- Holds a microplate, 127.76 x 85.48 mm, and runs it sideways under dosing tips. Fingers or a gripper must reach all four sides.
- Datum: middle of the plate's seat; x right, y back, z up.
- Guide block: 27 mm wide in y, centre (40, 97.5), top at z = -4, four M3 threads at 15 x 20 mm. It must set the carrier square.
- A belt bracket lies over the block's rear threads at z = 5.
- Fixed below: a kerb up to z = -4.5, and an upright guard at y = 80.3 to 81.5, up to z = -0.5.
- A 6 mm thick locking arm turns on an M3 screw at (59, 54.5) and pushes the plate to the front left. Its 3 mm spring acts along x at y = 68.5, z = 2.6.
- An M3 transport screw passes down at (-33, 31).
- Tips may press with 10 N; the belt pulls with 15.7 N.
- Splashes of water and 70 % ethanol.
- 500 a year.

The plate hangs well in front of its only guide, so seat and arm are one piece, milled from aluminium 6061-T6 and anodised.

The nest measures 128.4 x 86.2 mm, which gives a nominal plate 0.6 to 0.7 mm of play until the locking arm takes it up. Its 5 mm walls stand only near three corners and at the arm, so fingers reach every side. A 1 mm chamfer leads the plate in. Round reliefs replace three sharp inner corners that no cutter could make. The rear opening runs on past y = 51, where the 3.5 mm fillet at the arm's root ends. Stopped at the carrier's rear edge, y = 47.5, it would leave a fourth such corner at (28, 47.5) and a knife-edged fin, 5 mm high, where fingers reach in.

The arm is 24 mm wide and 9 mm thick. A groove under it clears the guard by 0.5 mm and leaves 5 mm of metal. There, 10 N on the plate's front edge bends it with 10 x 127/(24 x 5²/6) = 12.7 MPa.

Screws in 3.4 mm holes would let the carrier sit askew. A ledge 1.5 mm deep therefore bears on the guide block's rear side.

A window of 74 x 72 mm takes out 57 g that the belt would have to accelerate. The spring sits in a bore 7 mm deep in the arm's side.

The model, in build123d:

```python
"""Carrier."""

from math import radians, tan
from build123d import *

X = Vector(1, 0, 0)
Z = Vector(0, 0, 1)
CUT = Mode.SUBTRACT
NEST = Vector(83, 68.5, 87)
NEST_L, NEST_W = 128.4, 86.2  # SBS nest
CARRIER_L, CARRIER_W, CARRIER_T, POST_H, LEAD_IN, ARM_W = 140, 95, 4, 5, 1, 24
CARRIER_HOLES = [(-33, -32), (-33, 31)]  # tapped; the rear one takes the transport screw
LOCK = Vector(59, 54.5, 0)
LOCK_SPRING_Y, LOCK_SPRING_Z, LOCK_SPRING_SEAT = 14, 2.6, 7
GUARD_Y = 150
BLOCK_W = 27
DATUM_W, DATUM_H = 3, 1.5  # the ledge that bears on the guide block's rear side
BLOCK_HOLES = [(x, y) for y in (-10, 10) for x in (-7.5, 7.5)]
X_BLOCK = (123, 166)


def rect(x0, x1, y0, y1, r=0, mode=Mode.ADD):
    with Locations(((x0 + x1) / 2, (y0 + y1) / 2)):
        RectangleRounded(x1 - x0, y1 - y0, r, mode=mode) if r else Rectangle(x1 - x0, y1 - y0, mode=mode)


def block(x0, x1, y0, y1, z0, z1, r=0, taper=0, mode=Mode.ADD):
    """Extrudes a rectangle with corners r from z0 to z1."""
    with BuildSketch(Plane.XY.offset(z0)) as sketch:
        rect(x0, x1, y0, y1, r)
    return extrude(sketch.sketch, z1 - z0, taper=taper, mode=mode)


def aim(point, way=Z):
    return Location(Plane(tuple(Vector(point)), z_dir=way))


def pegs(points, d, length, way=Z, taper=0, mode=Mode.ADD):
    """Round bosses that run from the points along way."""
    with Locations(*(aim(p, way) for p in points)):
        size = (Align.CENTER, Align.CENTER, Align.MIN)
        if taper:
            Cone(d / 2, d / 2 - length * tan(radians(taper)), length, align=size, mode=mode)
        else:
            Cylinder(d / 2, length, align=size, mode=mode)


def holes(points, d, depth, way=Z, taper=0):
    pegs(points, d, depth, way, taper, CUT)


a, b, arm = CARRIER_L / 2, CARRIER_W / 2, X_BLOCK[0] - NEST.X
left, right, end, lug = arm - ARM_W / 2, arm + ARM_W / 2, X_BLOCK[1] + BLOCK_W / 2 + DATUM_W - NEST.Y, LOCK.Y + 6.5
with BuildPart() as carrier:
    with BuildSketch(Plane.XY.offset(-CARRIER_T - DATUM_H)) as plan:
        Polygon((-a, -b), (a, -b), (a, 38), (a - 4, 46), (a - 4, lug), (right, lug), (right, end), (left, end), (left, b), (-a, b), align=None)
        fillet(plan.vertices(), 3.5)
        rect(-27, 47, -37.5, 34.5, 5, CUT)
        with Locations(*CARRIER_HOLES):
            Circle(1.5, mode=CUT)
    extrude(amount=DATUM_H + CARRIER_T + POST_H)
    block(-a, a, -b, end - DATUM_W, -CARRIER_T - DATUM_H, -CARRIER_T, mode=CUT)  # leaves the datum ledge
    with BuildSketch():  # SBS nest, open to a gripper on all sides
        Rectangle(NEST_L, NEST_W)
        with Locations(*((x * NEST_L / 2, y * NEST_W / 2) for x, y in ((-1, -1), (1, -1), (-1, 1)))):
            Circle(2)
        rect(-47.5, 44, -b, 0)
        rect(-42, left, 0, b + 10)  # runs past the fillet at the arm's root, so that no fin is left
        rect(-a, a, -30, 30)
        rect(right, a, 0, lug + 10)
    extrude(amount=POST_H, mode=CUT)
    block(-NEST_L / 2, NEST_L / 2, -NEST_W / 2, NEST_W / 2, POST_H - LEAD_IN, POST_H, 0, -45, CUT)
    block(left - 1, right + 1, GUARD_Y - 5 - NEST.Y, GUARD_Y + 2 - NEST.Y, -CARRIER_T, 0, mode=CUT)  # passes over kerb and slot guard
    holes([(arm + x, X_BLOCK[1] - NEST.Y + y, -CARRIER_T) for x, y in BLOCK_HOLES], 3.4, CARRIER_T + POST_H)
    holes([LOCK], 3, CARRIER_T, -Z)
    holes([(right, LOCK.Y + LOCK_SPRING_Y, LOCK_SPRING_Z)], 3.2, LOCK_SPRING_SEAT, -X)

result = carrier.part
```
